A sheet steel cabinet has a front shell whose two side walls end in free edges, where separate rear covers begin. Each edge needs an upright behind it.

Datum: the wall's inner face x = 0, positive inward; its free edge y = 0, positive rearward; deck z = 0.

- Walls and covers are 1.5 mm sheet; the cover starts at y = 1 and should be backed by the upright.
- On one side, door hinges are welded to the wall's outside from y = −31 to −15, at z = 120 and 440. The door weighs 4 kg, and people lean on it when open.
- On the other side, a fan's screws pass at y = −14.5.
- A partition stands at x = 21, and the shell slides past it.
- The roof's underside is at z = 748.5. The shell slides on over the deck.
- Indoors; 800 a year, two per cabinet.

Sheet of 1.5 mm can't carry hinges or keep a 750 mm edge straight by itself. A 20 by 40 by 2 mm steel tube behind it can, and it costs one saw cut at each end and some weld.

The partition leaves 21 mm, so the tube stands with its 20 mm side across and slides past with 1 mm to spare. Its 40 mm side lies on the wall. That width lets one piece serve both edges in two positions. On the hinge side it is set forward to y = −29.5, so the hinges' pull goes into the tube. On the fan side it starts at y = −8.5, clear of the screws. In both places it runs on past the edge, by 10.5 or 31.5 mm, and the rear cover laps over it.

At 747.5 mm long it meets the roof and stays 1 mm off the deck, so the shell slides on without scraping. It has no holes, and is powder coated with the shell.

CAD program (build123d, mm):

```python
"""Seam post. Welded inside the shell's free edge: it bears the hinges, and the rear cover laps over it.

The origin is the middle of its lower end. From the brief's datum that is x = 10, z = 1, and y = -9.5 on the hinge side or 11.5 on the fan side.
"""

import functools
from build123d import *

CABINET_H = 750
SHEET = 1.5
SEAM_POST = (20, 40, 2)


def steps(*rows):
    """(diameter, z) points of cylinders in a row: each is (diameter, from, to)."""
    return [(d, z) for d, *ends in rows for z in ends]


@functools.cache
def cutter(d, depth, tap, thread, sink):
    mouth = steps((tap, 1, -thread), (d, -thread)) if tap else [(sink, 1), (sink, 0), (d, (d - sink) / 2)] if sink else [(d, 1)]
    return Solid.revolve(Face(Wire.make_polygon([(w / 2, 0, z) for w, z in [(0, 1), *mouth, (d, 0.3 * d - depth), (0, -depth)]])), 360, Axis.Z).rotate(Axis.Z, 45)


def drill(holes):
    add([cutter(*hole[1:6]).moved(hole.at) for hole in holes], mode=Mode.SUBTRACT)


def box_tube(w, h, wall, length, holes=()):
    """A hollow steel section along Z, from z = 0."""
    with BuildPart() as piece:
        with BuildSketch():
            RectangleRounded(w, h, 2 * wall)
            RectangleRounded(w - 2 * wall, h - 2 * wall, wall, mode=Mode.SUBTRACT)
        extrude(amount=length)
        if holes:
            drill(holes)
    return piece.part


SEAM_POST_L = CABINET_H - SHEET - 1

result = box_tube(*SEAM_POST, SEAM_POST_L)
```
